Laboratory staff lead probes into an incubator's chamber through a port in its rear. The port crosses a water jacket and insulation, and this part is its lining. Distances run rearward from the inner face of the chamber wall.

- Chamber wall: 1 mm sheet, from 0 to 1 mm, with a 35.2 mm hole.
- Jacket wall: its outer face is at 29.2 mm, also with a 35.2 mm hole. Both joints must be watertight.
- Painted cabinet wall: its inner face is at 55.1 mm. A rubber sleeve of 34.6 mm bore reaches forward from it to 46.3 mm and must grip the part.
- A silicone stopper, tapering from 34 to 28 mm over 25 mm, is pushed in from the chamber.
- Water at 37 °C outside, humid air and 70% ethanol inside.
- 3,000 are needed each year.

The port needs a round, smooth bore for the stopper and a wall that can be welded to two thin sheets. Plain stainless 304 tube does both, sawn to length and deburred inside and out at both ends; a raw sawn edge would cut gloves, the stopper and the rubber sleeve. It needs no further shaping.

At 35 mm outside and 1.6 mm wall, the bore is 31.8 mm. The stopper reaches that diameter (34 - 31.8) / 6 x 25 = 9 mm from its thick end. So about 16 mm of it slides in before it grips, and enough stands out to pull on. The outside leaves 0.1 mm all round in the wall holes, close enough to weld, and stretches the rubber sleeve by 0.4 mm.

The length is 54 mm. The tube stands 1 mm proud in the chamber, which gives the weld an edge. At the rear it ends at 53 mm: nearly 7 mm inside the sleeve, but 2 mm short of the cabinet wall, so the warm steel does not touch the outer sheet.

The part in OpenSCAD (millimetres):

```openscad
// Access tube. z points rearward from its chamber end, which lies 1 mm
// in front of the chamber wall's inner face.

$fn = 96;

PORT_D = 35;
PORT_WALL = 1.6;
PORT_H = 54;
eps = 0.01;

difference() {
    cylinder(d = PORT_D, h = PORT_H);
    translate([0, 0, -eps])
        cylinder(d = PORT_D - 2 * PORT_WALL, h = PORT_H + 2 * eps);
}
```
